- Joins the elbow's rolling drive to the wrist of a welding robot.
- Datum: the elbow-side mounting face. The wrist's face is parallel to it, 493 mm ahead on the same axis.
- Both neighbours have an 80 mm pilot bore at least 4 mm deep, eight M6 threads on a 110 mm circle (the first at 22.5°) and a 6 mm dowel on that circle at 0°.
- A torch cable and three leads, together 50 mm across, pass through the middle and roll with it.
- Bending at the elbow end: 720 N m in a hard stop. Twist: 98 N m.
- The wrist must come off without disturbing the elbow.
- 12 a year, in spatter and fume.

Bending is highest at the elbow and the cables need the middle, so this is a tapered tube. It is turned from thick-walled 6061-T6, which is light at the end of an arm.

The bore is 70 mm. The outside falls from 96 mm at the elbow to 86 mm at the wrist, so the wall goes from 13 to 8 mm. The 720 N m gives 12 MPa at the thick end. Even if all of it reached the thin end, it would be 21 MPa.

Each end has a flange 124 mm across and 12 mm thick, with a 3 mm spigot for the pilot bore and a reamed hole for the dowel. The screws go in from between the flanges, so either joint opens alone. At the thick end their 10 mm heads clear the tube by 2 mm.

The model, in OpenSCAD:

```openscad
// Forearm tube.

$fn = 192;

eps = 0.1;

PLAY = 0.04;
LEAD_IN = 0.5;
CLEARANCE = 6.6;  // M6
RECESS = 3;  // length of the spigot at each end
TUBE_X = [142, 635];
TUBE_FLANGE = 124;
TUBE_FLANGE_T = 12;
TUBE_D = [96, 86];
TUBE_BORE = 70;
TUBE_PCD = 110;
TUBE_SPIGOT = 80;

TUBE_PIN = 6;
TUBE_L = TUBE_X[1] - TUBE_X[0];
TUBE_WAIST_R = 1.5;

// One end of the wall as (radius, z), from the bore out to the flange,
// with a lead-in on every square outer edge.
bore_r = TUBE_BORE / 2;
spigot_r = (TUBE_SPIGOT - PLAY) / 2;
flange_r = TUBE_FLANGE / 2;
end_profile = [
    [bore_r, -RECESS + LEAD_IN],
    [bore_r + LEAD_IN, -RECESS],
    [spigot_r - LEAD_IN, -RECESS],
    [spigot_r, -RECESS + LEAD_IN],
    [spigot_r, 0],
    [flange_r - LEAD_IN, 0],
    [flange_r, LEAD_IN]
];

module tube_profile() {
    polygon(concat(
        end_profile,
        [for (k = [len(end_profile) - 1 : -1 : 0])
            [end_profile[k][0], TUBE_L - end_profile[k][1]]]
    ));
}

// The tapered waist between the flanges, rounded where it meets them.
// Its outer corners lie clear of the flange rim.
module waist_profile() {
    outer_r = flange_r + 2 * TUBE_WAIST_R;
    offset(r = TUBE_WAIST_R) offset(delta = -TUBE_WAIST_R)
        polygon([
            [outer_r, TUBE_FLANGE_T],
            [TUBE_D[0] / 2, TUBE_FLANGE_T],
            [TUBE_D[1] / 2, TUBE_L - TUBE_FLANGE_T],
            [outer_r, TUBE_L - TUBE_FLANGE_T]
        ]);
}

// Screw holes and the pin hole through one flange.
module flange_holes() {
    for (k = [0 : 7])
        rotate([0, 0, 180 / 8 + k * 360 / 8])
            translate([TUBE_PCD / 2, 0, -eps])
                cylinder(d = CLEARANCE, h = TUBE_FLANGE_T + 2 * eps);
    translate([TUBE_PCD / 2, 0, -eps])
        cylinder(d = TUBE_PIN, h = TUBE_FLANGE_T + 2 * eps);
}

difference() {
    rotate_extrude()
        difference() {
            tube_profile();
            waist_profile();
        }
    for (z = [0, TUBE_L - TUBE_FLANGE_T])
        translate([0, 0, z])
            flange_holes();
}
```
